- A dark bezel that fills the opening round a side camera in a robot's painted plastic nose. It should sit flush.
- Datum: the camera's axis on the outer face. Seen from outside, the robot's front is to the left.
- Opening, in a wall 3 mm thick: lower edge 76.5 mm below the axis; front edge 59 mm ahead at axis height, its top leaning 18.5° forward; lower front corner radius 28.5 mm.
- It is open above, where another shell begins 31 mm up, and behind, where one begins 35.5 mm back.
- Behind the wall, a bulkhead stands 29 mm back from the axis.
- Camera: M18 body, 22 g, held by a nut across up to 3 mm.
- Sun, rain and hose water.
- 300 a year.

The bezel needs a flush face and a hidden edge to hold it, two levels that a moulding gives in one piece. ASA keeps its colour in the sun and bonds well to a plastic shell. Coloured dark throughout, it needs no paint.

The face is 3 mm thick like the wall, and about 0.5 mm smaller than the opening at the front and below. A 2 mm flange behind it laps the wall by about 9.5 mm along these two edges, where it is bonded. It also overlaps the face's back by 2.5 mm, which joins the two levels.

The top and rear edges have no flange, as the next shells begin there. The flange ends 27 mm behind the axis, 2 mm short of the bulkhead. The camera's hole is 18.2 mm, and the plate is a plain 3 mm round it for the nut. Nothing is undercut, so a simple two-part mould will do.

CAD program (FreeCAD, mm):

```python
"""Left window."""

import math
import FreeCAD as App
import Part
from FreeCAD import Vector

SHEET = 3
BULKHEAD_X = -134
WALL, GAP = 3, 3
SEAM_X = -132
LID_Z = 547
SLANT_X = -235
SLANT = 18.5
WINDOW_Z, WINDOW_R, WINDOW_LAP, EYE_AT = 440, 28, 10, (-166, 516)
CAMERA_D = 18


def cos(a): return math.cos(math.radians(a))


def tan(a): return math.tan(math.radians(a))


def outline(points, radius, z):
    """A face at height z through four points (u, v), its second corner rounded."""
    start, corner, low, top = [Vector(u, v, z) for u, v in points]
    before = (start - corner).normalize()
    after = (low - corner).normalize()
    half = before.getAngle(after) / 2
    reach = radius / math.tan(half)
    a = corner + before * reach
    b = corner + after * reach
    middle = corner + (before + after).normalize() * (radius / math.sin(half) - radius)
    return Part.Face(Part.Wire([
        Part.LineSegment(start, a).toShape(),
        Part.Arc(a, middle, b).toShape(),
        Part.LineSegment(b, low).toShape(),
        Part.LineSegment(low, top).toShape(),
        Part.LineSegment(top, start).toShape(),
    ]))


BULKHEAD_FRONT = BULKHEAD_X - SHEET
BEFORE_SEAM = SEAM_X - GAP / 2


def slant_x(z):
    return SLANT_X + (LID_Z - z) * tan(SLANT)


def window_outline(z, grow=0, top=LID_Z - 1, back=BEFORE_SEAM):
    """A side window about the camera's eye; the nose's seam runs on up its slanted edge."""
    shift, low = grow / cos(SLANT), WINDOW_Z - grow
    points = [(slant_x(top) - shift, top), (slant_x(low) - shift, low), (back, low), (back, top)]
    return outline([(u - EYE_AT[0], v - EYE_AT[1]) for u, v in points], WINDOW_R + grow, z)


def make_left_window():
    """A dark bezel for the side camera, about the camera's eye; its flange is bonded behind the nose's wall."""
    bezel = window_outline(-WALL).extrude(Vector(0, 0, WALL))
    flange = window_outline(-WALL - 2, WINDOW_LAP, LID_Z - 1, BULKHEAD_FRONT - 2).extrude(Vector(0, 0, 2))
    opening = window_outline(-WALL - 2, -2.5, LID_Z + 5, SEAM_X + 5).extrude(Vector(0, 0, 2))
    window = bezel.fuse(flange.cut(opening)).removeSplitter()
    hole = Part.makeCylinder((CAMERA_D + 0.2) / 2, 2 * WALL + 2, Vector(0, 0, 1), Vector(0, 0, -1))
    return window.cut(hole)


result = make_left_window()
Part.show(result)
```
